Two sealed 30 x 62 x 16 mm ball bearings carry a robot's wheel shaft. This part keeps their outer rings apart.

- The housing's bore is 62 mm, and the gap between the bearings is 32 mm.
- The outer rings' side faces reach from 52 to 62 mm diameter; inside that are the seals, which must not be touched.
- A loose tube, 38 mm outside, 30.3 mm bore and 32 mm long, separates the inner rings and turns with the shaft.
- Both bearings and this tube are in place before the 30 mm shaft is pushed through. The shaft's end has a 1 mm chamfer and must find the tube.
- Side load from the wheel: up to 850 N.
- Sealed space, 40 pieces a year.

Keeping the rings apart needs only a tube; the blind assembly asks for more. The loose inner tube would drop out of line before the shaft arrives. A 3 mm rib at mid-length, bored to 39 mm, holds it within 0.5 mm of this part's axis, which the shaft's 1 mm chamfer can pick up. Once the shaft is through, the tube is centred and turns clear of the rib.

The part is turned from thick 6061-T6 tube and bored from each end to the rib. Its outside is 61.8 mm, so it slides into the housing. The 55 mm bore at the ends bears on the outer rings and stays off the seals. Inside the 0.5 mm chamfers about 440 mm² of face remains, so 850 N makes 1.9 MPa, and aluminium is ample. The length is 32 mm, equal to the inner tube's.

The part in CadQuery (millimetres):

```python
"""Outer spacer."""

import cadquery as cq

INNER_X = 246
SHOULDER_X = 310
HUB_BEARING = (30, 62, 16)
SPACER_L = SHOULDER_X - INNER_X - 2 * HUB_BEARING[2]


def make_tube(outside, bore, length, edge=0.0):
    tube = cq.Workplane("XY").circle(outside / 2).circle(bore / 2).extrude(length)
    if edge:
        tube = tube.edges("%CIRCLE").chamfer(edge)
    return tube


# its rib keeps the inner spacer in line until the shaft is through
rib = make_tube(56, 39, 3).translate((0, 0, SPACER_L / 2 - 1.5))

result = make_tube(HUB_BEARING[1] - 0.2, 55, SPACER_L, 0.5).union(rib)
```
